An operator lifts a small robot by a crossbar over its roof, and this part is the bar. Measured from its middle, two plastic feet hold it from 26.5 mm outward on each side, in blind sockets that end 33.3 mm out and are cut to suit its section. Its axis lies 5 mm above the roof. Between the feet the roof has a well for the fingers, 46 mm wide, with its floor about 20 mm below the bar. An M3 screw comes up through the roof and each foot, 30 mm from the middle, and ends 7.5 mm above the roof; these two screws must hold the bar directly. The worst pull is 100 N upward at the middle, by bare or wet hands. Twenty are wanted each year.

With the pull at the middle and the screws 60 mm apart, the bending moment is 100 x 60 / 4 = 1,500 N mm. In a 6 mm round bar that gives 1,500 / 21.2 = 71 MPa. Sintered nylon breaks at about 48 MPa, so the bar is metal. Aluminium 6061-T6 yields at more than three times the stress and doesn't rust.

Bright round bar needs only sawing: 66 mm long, which leaves 0.3 mm at the end of each socket. Two M3 threads are tapped straight across in a jig, 60 mm apart, so that both screws meet their holes. The bar's underside lies 2 mm above the roof and its top at 8 mm. Each screw therefore has 5.5 mm of thread, and its end stays inside the bar, clear of the socket's wall. The cross holes weaken the bar only where the bending has dropped to almost nothing. Tumbling takes off the burrs before painting.

The model, in CadQuery:

```python
"""Handle bar. It lies along z with its middle at the origin; the screws' holes run along x."""

import cadquery as cq

BAR_D = 6
BAR_HALF = 33
FOOT_SCREW_X = 30

screw_holes = (
    cq.Workplane("YZ")
    .pushPoints([(0, FOOT_SCREW_X), (0, -FOOT_SCREW_X)])
    .circle(1.5)  # M3
    .extrude(BAR_D, both=True)
)

bar = cq.Workplane("XY").cylinder(2 * BAR_HALF, BAR_D / 2).cut(screw_holes)

result = bar
```
